Floor of a benchtop water purifier's chassis; 500 a year. Datum: x from the cabinet's centre, y back from its front, z up from the bench.

- Four stick-on feet, 25 mm across and 10 high, at x ±125, y 152 and 457.
- Front wall's inner face at y 132.5, rear panel's at y 476.5; both are joined to the floor, as are a partition and a cartridge stand.
- Two pumps of 1.7 kg on M4 screws at x 72 and 144, y 175, 235, 355 and 415.
- Right cover's inner face at x 157, held by M4 screws at y 180 and 430, z 22.
- On the left, the door's four magnets include two whose faces lie at x -154, at the same y and z. The door's weight rests on an edge at z 30.
- The full machine weighs about 32 kg. Drips of water are possible.

The door's magnets need a ferrous face, and the floor must join two walls, so I use 1.5 mm DC01 steel, laser-cut, bent and later coated.

All four edges fold up to 20 mm above the underside. With the underside on the feet at z 10, the left rim then ends at z 30, where the door rests. The left flange's outside is at x -154, to meet the magnets; the right one is at 157, against the cover. The front and rear flanges lie flat on the walls for spot welds, and all four stiffen the floor between its feet, which carry about 32 x 9.81 / 4 = 78 N each.

A thread cut in 1.5 mm sheet would have only two M4 pitches, so the eight pump holes and two cover holes are 5.4 mm, for pressed-in nuts. The flanges start 6 mm in from the plate's corners, which lets them fold freely. The corners stay open, so this floor is no drip tray.

The model, in OpenSCAD:

```openscad
// Base. x and y are the brief's; z = 0 is the underside, 10 mm above the bench.

$fn = 96;

HALF = 160;
WALL = 3;
CLINCH_4 = [4, 5.4, 7.9, 2];
SHEET = 1.5;
BEND = 3;
LIP = 17;
CORNER = 6;
BASE_Z = 10;
FRONT_Y = 131;
REAR_Y = 478;
INNER = HALF - WALL;
Y0 = FRONT_Y + SHEET;
Y1 = REAR_Y - SHEET;
MAGNET = 3;
FIX_Y = [180, 430];
LOW_FIX_Z = BASE_Z + 12;
PUMP_X = 108;
PUMP_Y = [365, 225];  // boost, recirculation
PUMP_TURN = [0, 180];
PUMP_FIX = [for (x = [-36, 36], y = [-10, 50]) [x, y]];
eps = 0.01;

function arc(r, from, to, steps = 24) =
    [for (i = [0 : steps])
        let (a = from + (to - from) * i / steps)
        [r * cos(a), BEND + r * sin(a)]];

// A bent edge on a plate that lies on z = 0, to the left of start-end; it folds up.
module flange(start, end, length = LIP) {
    way = end - start;
    translate([start.x, start.y, 0])
        rotate([0, 0, atan2(way.y, way.x)])
            rotate([90, 0, 90])
                linear_extrude(norm(way))
                    polygon(concat(
                        [[eps, 0]],
                        arc(BEND, 270, 180),
                        [[-BEND, BEND + length], [SHEET - BEND, BEND + length]],
                        arc(BEND - SHEET, 180, 270),
                        [[eps, SHEET]]
                    ));
}

// Four flanges on a plate, counted from its low edge.
module tray(x0, y0, x1, y1, cutback = CORNER) {
    corners = [[x0, y0], [x1, y0], [x1, y1], [x0, y1]];
    for (i = [0 : 3]) {
        start = corners[i];
        end = corners[(i + 1) % 4];
        along = (end - start) / norm(end - start) * cutback;
        flange(start + along, end - along);
    }
}

module plate(x0, y0, x1, y1) {
    translate([x0, y0])
        square([x1 - x0, y1 - y0]);
}

module pump_holes(d) {
    for (i = [0 : 1])
        translate([PUMP_X, PUMP_Y[i]])
            rotate(PUMP_TURN[i])
                for (at = PUMP_FIX)
                    translate(at)
                        circle(d = d);
}

module base() {
    x0 = MAGNET + BEND - INNER;
    y0 = Y0 + BEND;
    x1 = INNER - BEND;
    y1 = Y1 - BEND;

    difference() {
        union() {
            linear_extrude(SHEET)
                difference() {
                    plate(x0, y0, x1, y1);
                    pump_holes(CLINCH_4[1]);
                }
            tray(x0, y0, x1, y1);
        }
        for (y = FIX_Y)
            translate([INNER + eps, y, LOW_FIX_Z - BASE_Z])
                rotate([0, -90, 0])
                    cylinder(d = CLINCH_4[1], h = SHEET + 2 * eps);
    }
}

base();
```
